All supplies enter our robot through a window in the back of its iron pedestal. Design the part that fills the window and carries the connections.

Datum: the window's centre. The window is 210 wide and 120 high. Round it lie M5 threads at x 0 and ±116, y ±70. The part stands on 2 mm spacers there, with a foam seal between.

It carries:
- two size 16B connectors: opening 35 × 86, M4 screws on 32 × 103, 48 mm wide over their levers;
- a battery case: opening 44 × 84, two M4 screws 98 apart, 52 × 110 outside;
- an air fitting, M10 × 1, 14 mm hexagon;
- an M5 earth screw with bare metal under it.

The space on the pedestal is 280 × 175. Someone will trip over a lead: allow 500 N on one connector. Dust and drips are usual. Fitters must be able to change any item from outside. 600 a year.

Changing items from outside rules out loose nuts behind, so the plate itself is threaded. At 5 mm it gives M4 seven turns and the M10 × 1 fitting five. It is mild steel, laser cut, then drilled and tapped in a jig, and painted with threads and earth point masked.

The plate is 250 × 158 mm, which leaves 9 mm from the M5 screws' centres to the edges. The connectors stand at x −76 and −24, 52 mm apart, so 4 mm stay between their levers. The battery case is at +38; air and earth share the right-hand end at x = 88, at y −30 and +29.

The thinnest part is the 17 mm bar between the two connector openings. If it takes half of a 500 N pull, at the middle of the 140 mm between screw rows, it sees 250 × 140 / 4 = 8.8 N m. With 17 × 5² / 6 = 71 mm³ that is 123 MPa, about half of yield.

CAD program (CadQuery, mm):

```python
"""Connector panel."""

import cadquery as cq

CLEAR = {2: 2.4, 2.5: 2.9, 3: 3.4, 4: 4.5, 5: 5.5, 6: 6.6, 8: 9, 10: 11, 12: 13.5, 16: 20}
PANEL = 250, 158, 5
PANEL_SCREW = 5
PLUG_Y, PLUG_CUT, PLUG_HOLES = (-76, -24), (35, 86), (32, 103)  # size 16B industrial connectors
CELL_Y, CELL_CUT, CELL_HOLES = 38, (44, 84), 98
INLET_AT, EARTH_AT, AIR_THREAD = (88, -30), (88, 29), (10, 1)
EARTH_SCREW = 5

PANEL_SPOTS = [(x * (PANEL[0] / 2 - 9), y * (PANEL[1] / 2 - 9)) for x in (-1, 0, 1) for y in (-1, 1)]
PLUG_SPOTS = [(x * PLUG_HOLES[0] / 2, y * PLUG_HOLES[1] / 2) for x in (-1, 1) for y in (-1, 1)]
CELL_SPOTS = [(0, y * CELL_HOLES / 2) for y in (-1, 1)]
PANEL_TAPS = [(y + dx, dy) for y in PLUG_Y for dx, dy in PLUG_SPOTS] + [(CELL_Y, y) for _, y in CELL_SPOTS]


def plate(width, height, radius, x=0):
    """A panel-thick plate with rounded corners, standing on z = 0."""
    return (
        cq.Workplane("XY")
        .box(width, height, PANEL[2], centered=(True, True, False))
        .edges("|Z")
        .fillet(radius)
        .translate((x, 0, 0))
    )


panel = plate(*PANEL[:2], 8)
for y in PLUG_Y:
    panel = panel.cut(plate(*PLUG_CUT, 3, y))
panel = panel.cut(plate(*CELL_CUT, 3, CELL_Y))

result = (
    panel.faces(">Z")
    .workplane(origin=(0, 0, 0))
    .pushPoints(PANEL_SPOTS)
    .hole(CLEAR[PANEL_SCREW])
    # drilled after cutting
    .pushPoints(PANEL_TAPS)
    .hole(4)
    .pushPoints([EARTH_AT])
    .hole(EARTH_SCREW)
    .pushPoints([INLET_AT])
    .hole(AIR_THREAD[0])
)
```
